Background: a laser scanner looks out of a slot round the nose of a delivery robot. The slot needs a back wall that hides the inside and spoils as little of the view as possible.

Requirements, from the robot's middle (y toward the tail, z up):

- The slot's floor is at z 180 and its ceiling at z 218. Both are 1.5 mm aluminium sheet, and the wall is welded between them.
- Scanner axis at x 0, y -417. Its collar is 62 across and sits in a 66 mm hole in the floor.
- The shell's inner faces are at x ±278.5, and the slot in it runs back to y -230.
- Frame walls at x ±138 reach forward to y -307.
- View of at least 210°, even about straight ahead.
- No load but a hand that wipes the slot.
- 300 a year.

A flat strip of 5052, 1.5 mm thick and 38 high, welds to the aluminium floor and ceiling. It is laser cut and takes two bends.

Its middle is flat, 160 wide, with the front face at y -376. That is 8 mm behind the edge of the scanner's hole. From there two wings sweep back by about 37° to the end of the shell's slot.

The bends limit the view. Seen from the scanner they lie 80 to the side and 41 back, or 27° behind square, so the view is 180 + 2 x 27 = 234°. A straight wall just in front of the frame walls would give about 223°.

The wings pass the frame walls with more than 18 mm to spare. They end at x ±276.5, 2 mm inside the shell, so the shell can be fitted over the finished slot.

The model, in build123d:

```python
"""Slot wall. X and Y are the robot's; Z = 0 is the slot's floor, at z 180 in the robot."""

from build123d import *

GAP = 0.5  # from the wall's ends to the edges of the slot's floor and ceiling
WIDTH = 560
SKIN = 1.5
IN_X = WIDTH / 2 - SKIN
SHELL_PLAY = 1.5  # between the shell and the edges of the plates inside it
SLOT_Z0, SLOT_Z1, SLOT_END = 180, 218, -230
VEE_HALF, VEE_Y = 80, -376  # the flat of the slot's back wall


def strip(points, t, plane=Plane.XY, radius=None):
    """Section of a bent sheet: one face runs through the points and the metal lies to their left. The inside radius is t, if not given."""
    spots = [Vector(p) for p in points]
    ways = [(b - a).normalized() for a, b in zip(spots, spots[1:])]
    lefts = [Vector(-w.Y, w.X) for w in (ways[0], *ways, ways[-1])]
    other = [p + (a + b) * (t / (1 + a.dot(b))) for p, a, b in zip(spots, lefts, lefts[1:])]
    turns_left = [a.cross(b).Z > 0 for a, b in zip(ways, ways[1:])]
    with BuildSketch(plane) as section:
        with BuildLine():
            FilletPolyline(*spots, radius=[(radius or t) + t * left for left in turns_left])
            FilletPolyline(*other, radius=[(radius or t) + t * (not left) for left in turns_left])
            Line(spots[0], other[0])
            Line(spots[-1], other[-1])
        make_face()
    return section.sketch


end = (IN_X - SHELL_PLAY - GAP, SLOT_END)
with BuildPart() as wall:
    extrude(strip([(-end[0], end[1]), (-VEE_HALF, VEE_Y), (VEE_HALF, VEE_Y), end], SKIN), amount=SLOT_Z1 - SLOT_Z0, dir=(0, 0, 1))

result = wall.part
```
